A tool cart stands between two upright end panels, which tie its tray, two shelves and top together. Each carries about 710 N down to the tray, and one also takes a 200 N pull from the handle.

Measure heights from the panel's bottom edge, level with the tray's underside. The four pieces are 438 mm wide and up to 54 mm deep at their ends, and are centred at 27, 230.2, 535 and 839.8 mm. Customers reset the shelves in steps of 101.6 mm. Each piece takes M6 bolts through the panel's face, 135.5 mm either side of the middle, and two at each corner, 12.7 mm above and below its centre and 14 mm in from the panel's outer face. The doors' skirts start 31.5 mm in from that face. Wet hands and tools pass the edges all day; 2,000 panels are needed a year.

The panel has to hold four pieces square and let two of them move. I fold a channel from 1.5 mm S235, 442 mm wide and 866.8 mm high, with 28 mm flanges that wrap the corners of what lies between them. The flanges clear the door skirts by 3.5 mm. Stress is no issue: 710 N on about 740 mm² is 1 MPa. The handle's pull bends the panels more when the brakes are on. With both shelves set low, up to 610 mm of panel stands free below the top. Each panel takes 100 N there. Only two light rails tie the top across, so I count it as a hinge, and the moment at the upper shelf is 100 × 610 = 61,000 N·mm; on about 590 mm³, the section modulus through the flange holes, that is 103 MPa, against a yield of 235 MPa.

Bolt holes repeat at nine levels, 101.6 mm apart, so a shelf fits at any step. The pattern is symmetric both ways. One part therefore serves either end, either way up, and the shop keeps one program and one stock item. Holes are 7.5 mm for M6, which leaves room for the coat and for squaring the frame.

Each flange also has a single hole 70 mm from either end. Turret punching suits the many equal holes. All cut edges are broken 0.3 mm, holes included, since those of unused levels lie open. Powder coat follows.

The model, in FreeCAD:

```python
"""Side panel. Lies on its outer face, its height along x. It fits either end, either way up.

The origin is at mid-height, 433.4 mm above the bottom edge.
"""

import FreeCAD as App
import Part
from FreeCAD import Vector

DEPTH = 442
SHEET = 1.5
LEVELS, LEVEL_PITCH = 9, 101.6  # tray, seven shelf heights, top
RIM = 54  # depth of the edges of tray, shelves and top
FLANGE = 28  # folded edge of a side panel
EDGE_BREAK = 0.3  # on both sides of the cut edges that hands meet, brushed on in the flat
BOLT_HOLE = 7.5
BOLT_PAIR = 25.4  # the two bolts at a corner
FACE_BOLTS = 271  # the two bolts through a panel's face
SPARE_HOLE = 70  # single flange hole, from each end of the panel
PANEL_H = (LEVELS - 1) * LEVEL_PITCH + RIM


def rounded_box(length, width, height, z, radius):
    """Box centred on the x axis, standing at height z, with its two long lower edges rounded."""
    box = Part.makeBox(length, width, height, Vector(-length / 2, -width / 2, z))
    edges = [
        e for e in box.Edges
        if abs(e.CenterOfMass.z - z) < 0.01 and abs(e.CenterOfMass.y) > 0.01
    ]
    return box.makeFillet(radius, edges)


def channel(width, height, t, length):
    """Channel of folded sheet that lies on its back."""
    outside = rounded_box(length, width, height, 0, 2 * t)
    inside = rounded_box(length + 2 * t, width - 2 * t, height, t, t)
    return outside.cut(inside)


def through_edges(shape, t):
    """Edges that run through the sheet."""
    return [edge for edge in shape.Edges if abs(edge.Length - t) < 0.01]


def cut_edges(part, t):
    """Edges along every cut, on both sides of the sheet."""
    faces = [face for face in part.Faces if through_edges(face, t)]
    return [edge for face in faces for edge in face.Edges if abs(edge.Length - t) >= 0.01]


panel = channel(DEPTH, FLANGE, SHEET, PANEL_H)

levels = [(i - (LEVELS - 1) / 2) * LEVEL_PITCH for i in range(LEVELS)]
holes = []
for x in levels:
    for y in (-FACE_BOLTS / 2, FACE_BOLTS / 2):
        holes.append(Part.makeCylinder(BOLT_HOLE / 2, 3 * SHEET, Vector(x, y, -SHEET)))

flange_holes = [x + dx for x in levels for dx in (-BOLT_PAIR / 2, BOLT_PAIR / 2)]
flange_holes += [SPARE_HOLE - PANEL_H / 2, PANEL_H / 2 - SPARE_HOLE]
for x in flange_holes:
    holes.append(
        Part.makeCylinder(BOLT_HOLE / 2, 2 * DEPTH, Vector(x, -DEPTH, FLANGE / 2), Vector(0, 1, 0))
    )

panel = panel.cut(holes)
panel = panel.makeChamfer(EDGE_BREAK, cut_edges(panel, SHEET))  # the holes too: those of the spare levels lie open

result = panel
Part.show(result)
```
